Scissors that cut elastic cord are worked by two hardened steel arms. Each arm is joined to a scissor handle by an M6 rod end, which must turn freely in the arm while its two nuts are tight.
- The arm is 10 mm wide, with an 8.05 mm bore.
- The rod end's M6 thread passes through it, with a thin M6 nut, 10 mm across flats, on each side.
- The joint swings 44° at each cut, 400 times an hour, two shifts a day.
- Load on the joint: up to 30 N, at the rod end's eye, which stands up to 22.4 mm to the side of the arm's middle.
- It works near clean cord, so it must not need regular oil.

Design what goes between thread and arm. We need 400 a year.

Tight nuts and a free joint only go together if the nuts clamp something longer than the arm is wide. The sleeve is therefore 10.2 mm long in a 10 mm arm. The nuts lock it to the rod end, and the arm keeps 0.2 mm of end play.

The sleeve turns in the arm, not on the thread, so the sliding face is a smooth 8 mm cylinder with 0.05 mm of clearance. The 6.05 mm bore slips over M6 and leaves a wall of just under 1 mm, which only has to carry the nuts' squeeze.

Phosphor bronze runs well against hardened steel with a trace of grease from assembly. Spread evenly, the load presses with only 30 / (8 × 10) = 0.4 MPa. But the eye stands beside the arm, so the load also tilts the sleeve, which adds 6 × 30 × 22.4 / (8 × 10²) = 5.0 MPa at the ends of the bore. The peak of 5.4 MPa is still modest for greased bronze at so slow a swing. It is turned from bar, drilled and parted off, with 0.2 mm chamfers so that no burr catches in the arm.

CAD program (CadQuery, mm):

```python
"""Pivot sleeve."""

import cadquery as cq

SHEAR_FINGER_W = 10
SLEEVE, SLEEVE_BORE = (8, SHEAR_FINGER_W + 0.2), 6.05  # the rod end's nuts clamp it, and it turns in the arm


def make_pivot_sleeve():
    return (
        cq.Workplane("XY")
        .circle(SLEEVE[0] / 2)
        .extrude(SLEEVE[1])
        .edges("%CIRCLE")
        .chamfer(0.2)
        .faces(">Z")
        .workplane()
        .hole(SLEEVE_BORE)
    )


result = make_pivot_sleeve()
```
